A control cable links the bed-sensing plate to a small lever on a rocker. The rocker tilts when the planting depth is changed, so the end of the cable's sheath has to ride on it. Please design the seat for that sheath.

The rocker is 6 mm weldable steel plate, and its tail is 16 mm wide with a square end. The cable runs along the tail, over its middle, with its axis 8 mm above the plate's face. The eye it pulls lies 38 mm further on. The sheath ends in a threaded ferrule with nuts, which needs an 8 mm hole.

Take 100 N along the cable. It is outdoors, splashed with mud. One per machine, 300 a year.

All this needs is a small upright tab with one hole. I cut it from 4 mm S235 by laser and weld it across the end of the tail, with no bend. Tab and rocker are zinc-plated together after welding, against the mud.

The tab is 16 mm wide, the full width of the tail, which gives the longest weld without overhanging. It is 16 mm high, and the 8 mm hole sits at its centre, 8 mm up, on the cable's axis. That leaves 4 mm of metal on every side for the ferrule's nuts to bear on. Such a nut is about 15 mm over its corners and turns only 0.5 mm above the rocker, so neither face has room for a fillet at its foot. The tab therefore stands flush with the tail's end, its outer foot edge is ground to a 2 mm chamfer after cutting, which the model leaves out, and the weld fills the chamfer and is ground flush. The two top corners are rounded to 6 mm.

The pull tries to fold the tab over at its foot: 100 N x 8 mm = 0.8 N m. On a section 16 mm wide and 4 mm thick that is 19 MPa, and 75 MPa if the 2 mm deep weld carries it alone, so the tab stays put and the depth setting does not wander.

The model, in FreeCAD:

```python
"""Sheath lug, drawn lying flat: y is the height above the rocker's face, x = 0 the middle of the tail."""

import FreeCAD as App
import Part
from FreeCAD import Vector


def tongue(width, length, t, r=4):
    body = Part.makeBox(width, length, t, Vector(-width / 2, 0, 0))
    corners = [e for e in body.Edges
               if abs(e.CenterOfMass.y - length) < 1e-4 and abs(e.CenterOfMass.z - t / 2) < 1e-4]
    return body.makeFillet(r, corners)


def plate(t, body, *openings):
    """The plate less round holes (x, y, d)."""
    for x, y, d in openings:
        body = body.cut(Part.makeCylinder(d / 2, t + 2, Vector(x, y, -1)))
    return body


t = 4
result = plate(t, tongue(16, 16, t, 6), (0, 8, 8))
Part.show(result)
```
